- The last gear before a pool cleaner's wheels. It turns two shafts, which meet in it end to end.
- Datum: shaft axis, at the plane 0.5 to the right of the driving gear's teeth; distances in mm.
- Driving gear: 37 teeth, module 0.8, 20 degrees, 32.16 away, teeth from 0.5 to 11.9 left, narrowing by 0.6 degrees a side toward the left; 232 rpm. This gear must turn at 195 rpm.
- Right shaft, in its own bearings, carries this gear. Its end has 10 teeth of module 1, tip radius 6.3, root radius 4.05, from 0.2 to 17.7 right; full size at 17.7, they narrow by 0.6 degrees a side toward the tip.
- Left shaft: the same tooth form, from 2.8 to 14.6 left; full size at 14.6, it narrows by 1.5 degrees a side toward the tip. It must swing 1.9 degrees about a point 10.9 left while it turns.
- Room: 19.1 to the right, 13.1 to the left.
- Torque 0.2 N m, stalled 0.5 N m.
- Flooded, no grease.
- 40,000 a year.

Two shafts need two different grips from one gear: the right one must carry it true, the left one must be free to tilt.

The speeds give 37 × 232 / 195 = 44 teeth, with a profile shift of −0.3 to suit the distance. Acetal takes the tooth load of 0.5 / 0.0176 = 28 N easily and runs wet.

On the right a hub 18 mm across and 17.5 mm long holds a close toothed socket, 0.1 mm larger than the shaft all round. Its length keeps the gear square, since it has no bearing of its own. The wall over the tooth tips is about 2.4 mm at the hub's end.

On the left the socket is 10 mm deep, looser and tapered. The shaft's end lies 8.1 mm from its pivot, so it moves 8.1 × tan 1.9° = 0.27 mm to the side. The tapers of shaft and socket leave it 0.32 mm there. A 2.4 mm wall parts the two sockets.

The gear is dished from the left to leave a rim of 2.4 mm, as thick as the web. Both sockets have lead-ins for blind assembly.

CAD program (CadQuery, mm):

```python
"""Drive gear. The origin is the brief's datum, and z points left."""

import math
import cadquery as cq

DRAFT = 0.6
LEAN = math.tan(math.radians(DRAFT))
PRESSURE = math.radians(20)
BACKLASH = 0.08
FINE = 0.8
DRIVE_T = 44
DRIVE_SHIFT = -0.3
PINION_T = 10
PINION_SHIFT = 0.5
PINION_R = 6.3
PINION_ROOT_R = 4.05
GEAR_W, GEAR_WEB = 12.4, 2.4
DRIVE_HUB_D = 18
DRIVE_HUB_L = 17.5


def polar(radius, degrees):
    """A point of the plane, as a complex number."""
    return complex(radius * math.cos(math.radians(degrees)), radius * math.sin(math.radians(degrees)))


def turned(profile):
    """A solid of revolution about z, from points (radius, height)."""
    return cq.Workplane("XZ").polyline(profile).close().revolve(360, (0, 0, 0), (0, 1, 0))


def wall(start, end, middle=None):
    """A line or arc with material on its left: gives a point's depth behind it, and the inward normal there."""
    if middle is None:
        normal = 1j * (end - start) / abs(end - start)
        return lambda p: (((p - start) * normal.conjugate()).real, normal)
    w = (middle - start) / (end - start)
    centre = start + (end - start) * (w - abs(w) ** 2) / (2j * w.imag)
    radius, side = abs(start - centre), -math.copysign(1, w.imag)
    return lambda p: (side * (radius - abs(p - centre)), side * (centre - p) / abs(centre - p))


def inset_corner(point, inset, one, other):
    """The corner of two walls after both have moved inward by inset."""
    for _ in range(12):
        (e, m), (f, n) = one(point), other(point)
        point += 1j * ((inset - f) * m - (inset - e) * n) / (m.conjugate() * n).imag
    return point


def tooth_outline(teeth, shift, tip, root, thin, z, inset=0.0, module=1, rounded=0.0):
    """Involute teeth, one of them on +x; thin is taken off their thickness, and the lowest part of each gap is rounded.
    The whole outline is then moved inward by inset."""
    base, foot = module * teeth / 2 * math.cos(PRESSURE), root + rounded

    def involute(a):
        return math.tan(a) - a

    def half(r):
        return math.degrees(
            (math.pi / 2 + 2 * shift * math.tan(PRESSURE) - thin / module) / teeth
            + involute(PRESSURE)
            - involute(math.acos(min(base / r, 1)))
        )

    def at(r, side, step=0):
        return polar(r, step * 360 / teeth + side * half(r))

    middle = (tip + max(foot, base)) / 2
    top = wall(at(tip, -1), at(tip, 1))
    flank = wall(at(tip, 1), at(foot, 1), at(middle, 1))
    gap = wall(at(foot, 1), at(foot, -1, 1), at(root, 0, 0.5) if rounded else None)

    high = inset_corner(at(tip, 1), inset, top, flank)
    mid = at(middle, 1) + inset * flank(at(middle, 1))[1]
    low = inset_corner(at(foot, 1), inset, flank, gap)
    deep = polar(root - inset, 180 / teeth)

    edges = []
    for k in range(teeth):
        def place(p, step=0):
            p *= polar(1, (k + step) * 360 / teeth)
            return cq.Vector(p.real, p.imag, z)

        following = place(low.conjugate(), 1)
        edges += [
            cq.Edge.makeThreePointArc(place(low.conjugate()), place(mid.conjugate()), place(high.conjugate())),
            cq.Edge.makeLine(place(high.conjugate()), place(high)),
            cq.Edge.makeThreePointArc(place(high), place(mid), place(low)),
            cq.Edge.makeThreePointArc(place(low), place(deep), following)
            if rounded
            else cq.Edge.makeLine(place(low), following),
        ]
    return cq.Wire.assembleEdges(edges)


def teeth_of(teeth, shift, z0, z1, tip=None, root=None, grow=0.0, angle=DRAFT, module=1, rounded=0.28):
    """A toothed solid along z, full size at z0 and drafted toward z1. grow offsets it all round."""
    tip = tip or module * (teeth / 2 + shift + 1)
    root = root or module * (teeth / 2 + shift - 1.3)
    slim = abs(z1 - z0) * math.tan(math.radians(angle))
    rings = [
        tooth_outline(
            teeth, shift, tip + grow, root + grow, BACKLASH - 2.15 * grow, z, inset, module, rounded * module
        )
        for z, inset in ((z0, 0.0), (z1, slim))
    ]
    return cq.Workplane(obj=cq.Solid.makeLoft(rings, True))


def pinion(z0, z1, **shape):
    return teeth_of(PINION_T, PINION_SHIFT, z0, z1, PINION_R, PINION_ROOT_R, rounded=0, **shape)


def spline_mouth(tip, root, mouth, way):
    """The lead-in of a toothed socket that runs from its mouth along way."""
    return turned([(0, mouth), (tip + 0.4, mouth), (root - 0.2, mouth + way * 1.2), (0, mouth + way * 1.2)])


def dished(outer, inner, face_z, floor_z):
    """The ring-shaped pocket between a gear's rim and its hub."""
    lean = abs(face_z - floor_z) * LEAN * 1.5
    ring = turned([(inner, face_z), (outer, face_z), (outer - lean, floor_z), (inner + lean, floor_z)])
    return ring.faces("<Z").edges("%CIRCLE").fillet(0.6)


hub_end_r = DRIVE_HUB_D / 2 - (DRIVE_HUB_L + 0.6) * LEAN
hub = turned([(0, 0.6), (DRIVE_HUB_D / 2, 0.6), (hub_end_r, -DRIVE_HUB_L), (0, -DRIVE_HUB_L)])

gear = (
    teeth_of(DRIVE_T, DRIVE_SHIFT, GEAR_W, 0.6, grow=0.08, module=FINE)
    .union(hub)
    .cut(dished(FINE * DRIVE_T / 2 - 3.6, DRIVE_HUB_D / 2 - 0.2, GEAR_W, 0.6 + GEAR_WEB))
    # a close spline for the right shaft; a loose one, in which the left shaft can swing
    .cut(pinion(-DRIVE_HUB_L - 0.2, 0, grow=0.1))
    .cut(pinion(GEAR_W, GEAR_WEB, grow=0.18, angle=1))
    .cut(spline_mouth(PINION_R, PINION_ROOT_R, -DRIVE_HUB_L, 1))
    .cut(spline_mouth(PINION_R, PINION_ROOT_R, GEAR_W, -1))
)

result = gear
```
